Please design the housing of a round motorcycle mirror: bright chrome, deep rounded back, under 120 mm across, light. Datum: the centre of its mouth, z toward the back.

Front: glass of 97 mm, 2.2 mm thick with its film, its edge starting at z 4. Behind it goes a rubber foot squeezed to 2.3 mm, round it a 1 mm rubber wall. A snap-in rim has a 49.4 mm radius and a barb of 50.1 mm radius at z 1.4 to 1.8. The outer edge needs R2.5.

Back: a friction swivel centred at x 28.5, z 25.5, its axis leaning 42 degrees from z toward x. You are pinched with 310 N between a socket of 15 mm radius outside and a cup washer of 11 mm radius inside, round an 8 mm steel shank. Tilt must stop at 12 degrees.

A hand puts 100 N on the far edge. 20,000 a year.

Chrome, low weight and a ball in one piece point to injection moulded ABS, copper-nickel-chrome plated. The dome is 104 mm across, 42 mm deep and 3 mm thick. Round the ball it swells outward and is 4.2 mm thick, because the hand's load on the far edge passes through there.

The ball is hollow, 15 mm in radius outside. Inside, the cup washer bears on a ring of 11 mm radius, reaching 47 degrees from the axis; beyond it the wall is relieved. The hole is a cone whose side lies along the shank at 12 degrees of tilt.

The mould's halves shut on each other in that hole, so nothing is cut afterwards; this leaves a small nick in each side. At the mouth, a 1 mm long bead holds the rim's barb, and a ledge at z 8.5 carries the rubber. The bead stretches 0.7 mm on its 49.5 mm radius, or 1.4%, as it strips off the core, once slides have freed the lip.

CAD program (FreeCAD, mm):

```python
"""Shell."""

import FreeCAD as App
import Part
from FreeCAD import Vector
from math import cos, hypot, radians, sin, tan

STUD_D = 8
BALL_R = 15
CUP_R, CUP_LAND, CUP_RELIEF = 11, 47, 0.3  # seat inside the ball: a ring from the hole to this angle from its axis, relieved beyond
TILT = 12  # each way, until the side of the ball's conical hole lies along the stud
HEAD_R, HEAD_DEPTH, LIP_R = 52, 42, 2.5  # lip and rim have the least edge radius of UN R81
DOME = [(HEAD_R, LIP_R), (51.8, 10.5), (51.5, 11), (12.5, HEAD_DEPTH), (8, HEAD_DEPTH), (0, HEAD_DEPTH)]  # poles of its outline
BALL_X, BALL_Z, BOSS_ANGLE, BALL_BLEND = 28.5, 25.5, 42, 3
SWELL_R, SWELL_RISE, SWELL_BLEND = 23, 8, 12  # the dome swells round the ball
WALL, SWELL_WALL = 3, 4.2  # thicker round the ball, which bears a hand's full force on the far edge
BLADE_X, BLADE_Z, BLADE_L, BLADE_W, BLADE_DRAFT = 5, 7.7, 2.7, (12.1, 13.7), 3  # the mould's halves shut on a blade in the ball's hole
MOUTH_R, SEAT_R, LEDGE_R = 49.5, 48.7, 46.5  # bore round the glass; outer and inner edge of the seal's ledge
BEAD_L, BEAD_EDGE, BARB, BARB_RAMP, CREST_L = 1, 0.3, 0.6, 0.4, 0.4  # snap for the rim; the bead stretches 1.4 % as it strips off the core
GLASS_T = 2
FILM_T = 0.2  # it backs the glass to its edge, and is clamped with it
RIM_DEPTH = 4
RIM_PLAY = 0.1
SEAL_T, SEAL_SQUEEZE = 3, 0.7  # free thickness of the rubber behind the glass, 40 Shore A, and its squeeze
SEAL_GAP = 0.4
SEAL_H = GLASS_T + FILM_T + SEAL_T - SEAL_SQUEEZE - SEAL_GAP
LEDGE_Z = RIM_DEPTH + SEAL_GAP + SEAL_H
CREST_Z = BEAD_L + BARB_RAMP
BOSS = App.Placement(
    Vector(BALL_X, 0, BALL_Z),
    App.Rotation(Vector(0, 1, 0), BOSS_ANGLE),
)  # centre of the ball, on the shell; z points out


def stop_cone():
    """The ball's hole, which opens along z from its centre; at full tilt its side lies along the stud."""
    r, length = STUD_D / 2 / cos(radians(TILT)), BALL_R + 1
    cone = Part.makeCone(r, r + length * tan(radians(TILT)), length)
    cone.Placement = BOSS
    return cone


def blade():
    """The step of the mould's cavity that shuts on the core; it leaves a nick in each side of the ball's hole."""
    near, far = (w / 2 for w in BLADE_W)
    slope = (far - near) / BLADE_L
    sections = []
    for height in (0, BALL_R - BLADE_Z):
        grow = height * tan(radians(BLADE_DRAFT))
        x0, x1 = -grow, BLADE_L + grow
        y0, y1 = (near + slope * x + grow * hypot(1, slope) for x in (x0, x1))
        corners = [(x0, -y0), (x1, -y1), (x1, y1), (x0, y0), (x0, -y0)]
        sections.append(Part.makePolygon([Vector(x, y, height) for x, y in corners]))
    step = Part.makeLoft(sections, True)
    return step.translated(Vector(BALL_X + BLADE_X, 0, BALL_Z + BLADE_Z))


def revolved(wire):
    """A closed wire in the XZ plane, turned about z."""
    return Part.Face(wire).revolve(Vector(0, 0, 0), Vector(0, 0, 1), 360)


def turned(*points):
    """A polygon turned about z."""
    return revolved(Part.makePolygon([Vector(x, 0, z) for x, z in points + points[:1]]))


def dome(inset):
    """The dome, inset from its outer face."""
    outline = Part.BezierCurve()
    outline.setPoles([Vector(x, 0, z) for x, z in DOME])
    if inset:
        edge = outline.toShape()
        points = []
        for k in range(40):
            u = edge.getParameterByLength(edge.Length * k / 40)
            p, t = edge.valueAt(u), edge.tangentAt(u)
            points.append(Vector(p.x - t.z * inset, 0, p.z + t.x * inset))
        points.append(Vector(0, 0, HEAD_DEPTH - inset))
        outline = Part.BSplineCurve()
        outline.interpolate(points)
        foot = Vector(points[0].x, 0, 0)
        lip = Part.LineSegment(foot, points[0])
    else:
        foot = Vector(HEAD_R - LIP_R, 0, 0)
        s = LIP_R * sin(radians(45))
        lip = Part.Arc(foot, Vector(HEAD_R - LIP_R + s, 0, LIP_R - s), Vector(HEAD_R, 0, LIP_R))
    base = Part.LineSegment(Vector(0, 0, 0), foot)
    axis = Part.LineSegment(Vector(0, 0, HEAD_DEPTH - inset), Vector(0, 0, 0))
    return revolved(Part.Wire([curve.toShape() for curve in (base, lip, outline, axis)]))


def with_ball(body, z, r, blend):
    """A body with a ball blended into it, its centre at z on the axis of the boss."""
    centre = BOSS.multVec(Vector(0, 0, z))
    above_lip = Part.makeBox(2 * HEAD_R, 2 * HEAD_R, 2 * HEAD_R, Vector(-HEAD_R, -HEAD_R, LIP_R))
    ball = Part.makeSphere(r)
    ball.Placement = App.Placement(centre, BOSS.Rotation)

    def in_crease(edge):
        """Whether an edge lies on the ball, and is not its seam in the plane y = 0."""
        return edge.BoundBox.YLength > 0.1 and all(
            abs((p - centre).Length - r) < 0.01 for p in edge.discretize(3)
        )

    joined = ball.common(above_lip).fuse(body)
    return joined.makeFillet(blend, [edge for edge in joined.Edges if in_crease(edge)])


def swollen(body, inset):
    """A body with the swelling round the ball blended into it."""
    return with_ball(body, SWELL_RISE - SWELL_R, SWELL_R - inset, SWELL_BLEND + inset)


def round_cone(placement, r, angle, length):
    """A ball's cap, to this angle from the placement's z axis, that runs out in a tangent cone."""
    a = radians(angle)
    x, z = r * sin(a), r * cos(a)
    foot = z - length * sin(a)
    top, end = Vector(0, 0, r), Vector(x, 0, z)
    cap = Part.Arc(top, Vector(r * sin(a / 2), 0, r * cos(a / 2)), end).toShape()
    sides = Part.makePolygon([end, Vector(x + length * cos(a), 0, foot), Vector(0, 0, foot), top])
    solid = revolved(Part.Wire([cap] + sides.Edges))
    solid.Placement = placement
    return solid


def cup_seat():
    """The room for the cup washer: a pin that draws with the core, and a cone that runs out of the ring on which the cup bears."""
    upright = App.Placement(Vector(BALL_X, 0, BALL_Z), App.Rotation())
    pin = round_cone(upright, CUP_R + CUP_RELIEF, 90 - 1, BALL_R)
    cone = round_cone(BOSS, CUP_R, CUP_LAND, HEAD_R)
    return pin.common(cone)


def closed_shell():
    """The shell without the hole in its ball."""
    groove = MOUTH_R + BARB + RIM_PLAY
    inside = (
        dome(WALL)
        .common(turned((0, 0), (LEDGE_R, 0), (LEDGE_R, LEDGE_Z), (LEDGE_R - 2, HEAD_R), (0, HEAD_R)))
        .fuse(turned(
            (0, 0), (MOUTH_R + BEAD_EDGE, 0), (MOUTH_R, BEAD_EDGE), (MOUTH_R, BEAD_L),
            (groove, CREST_Z + RIM_PLAY * BARB_RAMP / BARB), (groove, CREST_Z + CREST_L),
            (MOUTH_R, LEDGE_Z - SEAL_T + SEAL_SQUEEZE), (SEAT_R, LEDGE_Z), (0, LEDGE_Z),
        ))
    )
    return (
        with_ball(swollen(dome(0), 0), 0, BALL_R, BALL_BLEND)
        .cut(swollen(inside, SWELL_WALL))
        .cut(cup_seat())
    )


result = closed_shell().cut(stop_cone()).cut(blade())
Part.show(result)
```
